Eight workpiece nests must be carried in a circle, 45 degrees at a time, by a bought indexer.

Heights are from the indexer's flange, angles from nest 1.
- Flange 180 mm, with a spigot 110 mm in diameter and 8 mm high. Four M8 threads on a 150 mm circle, the first at 22.5 degrees. A 4 mm dowel at radius 75, 67.5 degrees, stands 6 mm up.
- Nests at radius 220, each 50 mm radially by 62 mm. From each nest's centre (radial, tangential): M5 screws at (-11, 19) and (11, -19), 4 mm dowels at (11, 19) and (-11, -19). An 8 mm punch rises through the centre.
- Fixed parts stand 260 mm from the axis; a fixed disc hangs 35 mm up.
- Load: 113 N down on any nest.
- Peak acceleration 16 rad/s²; torque 13 N m. Nests and turret already have 0.19 kg m².
- 12 a year.

Torque decides the material. At 16 rad/s², 13 N m can turn 0.81 kg m², which leaves 0.62 for this part. An 18 mm aluminium disc has 0.30; the same disc in steel has 0.86 and is too heavy.

The nests' outer corners reach radius 247, so the diameter is 500 mm. The thickness gives 10 mm under each M8 head and 8 mm to sink it. A 100 mm wide strip from the flange's edge to a nest sags about 0.025 mm under 113 N.

The 110.04 mm bore centres the disc on the spigot. The dowel enters a slot that points at the axis, so it sets only the angle and does not fight the spigot.

Each nest gets a 9 mm punch hole, two tapped M5 holes and two tight dowel holes. Bore, slot and dowel holes are made in one set-up, because their relation places every nest. The blank is laser-cut and faced on both sides, then hard anodised against wear. Bore, slot, dowel holes and threads are masked for this: a coat 0.05 mm thick grows 0.025 mm on each wall, and would leave the bore at 109.99 mm and the slot at 3.97 mm, too small for spigot and dowel.

The model, in CadQuery:

```python
"""Dial. Its underside, which lies on the indexer's flange, is at z = 127; nest 1 is on +x."""

import cadquery as cq

TAPPED = 5
CLEARANCE = 9
COUNTERBORE = 14.5
DOWEL_SEAT = 3.98
DOWEL_SLIP = 4.02
DOWEL_SLOT_LENGTH, DOWEL_SLOT_DEPTH = 5.5, 7
STOPS = 8
DIAL_D, DIAL_Z, NEST_R, PUNCH_HOLE = 500, (127, 145), 220, 9
DIAL_T = DIAL_Z[1] - DIAL_Z[0]
SPIGOT_D = 110
SPIGOT_PLAY = 0.04
DIAL_SCREW_CIRCLE, DIAL_SCREW_GRIP = 150, 10
DIAL_DOWEL_R, DIAL_DOWEL_ANGLE = 75, 67.5  # the spigot centres the dial, and this dowel turns it by a slot
NEST_SCREWS = [(-11, 19), (11, -19)]
NEST_DOWELS = [(11, 19), (-11, -19)]
NEST_PLACES = [
    cq.Location((0, 0, 0), (0, 0, 1), 360 * k / STOPS) * cq.Location((NEST_R, 0, 0))
    for k in range(STOPS)
]


def at_nests(points):
    """The points of one nest, repeated at every nest of the dial."""
    return [(p * cq.Location((x, y, 0))).toTuple()[0] for p in NEST_PLACES for x, y in points]


dial = (
    cq.Workplane("XY", origin=(0, 0, DIAL_Z[0]))
    .circle(DIAL_D / 2)
    .circle((SPIGOT_D + SPIGOT_PLAY) / 2)
    .extrude(DIAL_T)
)

# Clearance holes with their counterbores
dial = (
    dial.faces(">Z").workplane(origin=(0, 0, 0))
    .polarArray(DIAL_SCREW_CIRCLE / 2, 22.5, 360, 4)
    .cboreHole(CLEARANCE, COUNTERBORE, DIAL_T - DIAL_SCREW_GRIP)
)

# Tapped holes, punch holes and dowel holes of the nests
dial = (
    dial.faces(">Z").workplane(origin=(0, 0, 0))
    .pushPoints(at_nests(NEST_SCREWS)).hole(TAPPED)
    .faces(">Z").workplane(origin=(0, 0, 0))
    .pushPoints(at_nests([(0, 0)])).hole(PUNCH_HOLE)
    .faces(">Z").workplane(origin=(0, 0, 0))
    .pushPoints(at_nests(NEST_DOWELS)).hole(DOWEL_SEAT)
)

# A blind slot in the underside; it points at the round fit, so that the distance between the two is free.
dowel_slot = (
    cq.Workplane("XY", origin=(0, 0, DIAL_Z[0]))
    .transformed(rotate=(0, 0, DIAL_DOWEL_ANGLE))
    .center(DIAL_DOWEL_R, 0)
    .slot2D(DOWEL_SLOT_LENGTH, DOWEL_SLIP)
    .extrude(DOWEL_SLOT_DEPTH)
)

result = dial.cut(dowel_slot)
```
